A clear acrylic flap, 6 mm thick and 98 mm high, covers a key switch on an indoor control panel. When shut it lies flat on a steel plate. Its two small hinges are screwed on from the front, with both leaves in one plane: the moving leaves on the flap's face, the fixed ones beside it. We need the piece that carries the fixed leaves.

Measure from the hinge axis, away from the flap, and from mid-height. The fixed leaves cover 3.5 to 16 mm from the axis. Their M3 screws stand 11 mm from it, at heights of ±22 and ±42 mm, and run on into threads behind the plate. Heads of 8 mm diameter sit on the plate 13 mm from the axis at ±56 mm; keep clear of them. The load is a finger's push on the flap. Twelve a year.

The piece has to bring the fixed leaves level with the flap's face, so its thickness must equal the flap's. I cut it from the same 6 mm clear acrylic: both then share the sheet's thickness, and they look alike.

One strip serves both hinges and keeps them in line. It is 12 mm wide, centred on the screws, so it lies from 5 to 17 mm off the axis. That leaves the knuckles free and supports nearly the whole leaf. At 98 mm it is as high as the flap, and it ends 3 mm short of the screw heads at ±56 mm.

The laser cuts the outline with 2 mm corner radii. The four 3.4 mm holes are drilled. They need no threads, because the screws pass through and clamp hinge, strip and plate together.

CAD program (OpenSCAD, mm):

```openscad
// Flap packer. X = 0 is the line of the screws, 11 mm from the hinge axis; Y = 0 is mid-height.
// Z = 0 is the front face, on which the fixed leaves lie; the plate is at Z = -6.

$fn = 96;

CLEAR = 3.4;  // clearance hole for M3
FLAP_HINGE = 30;
FLAP_HINGES = [-32, 32];  // hinge centres along Y
FLAP_T = 6;
eps = 0.01;

module slab(w, h, a, b, r) {
    translate([0, 0, a])
        linear_extrude(b - a)
            offset(r)
                square([w - 2 * r, h - 2 * r], center = true);
}

module bore(d, a, b) {
    translate([0, 0, a - eps])
        cylinder(d = d, h = b - a + 2 * eps);
}

module flap_packer() {
    difference() {
        slab(12, 98, -FLAP_T, 0, r = 2);
        for (hinge = FLAP_HINGES, v = [-FLAP_HINGE / 3, FLAP_HINGE / 3])
            translate([0, hinge + v, 0])
                bore(CLEAR, -FLAP_T, 0);
    }
}

flap_packer();
```
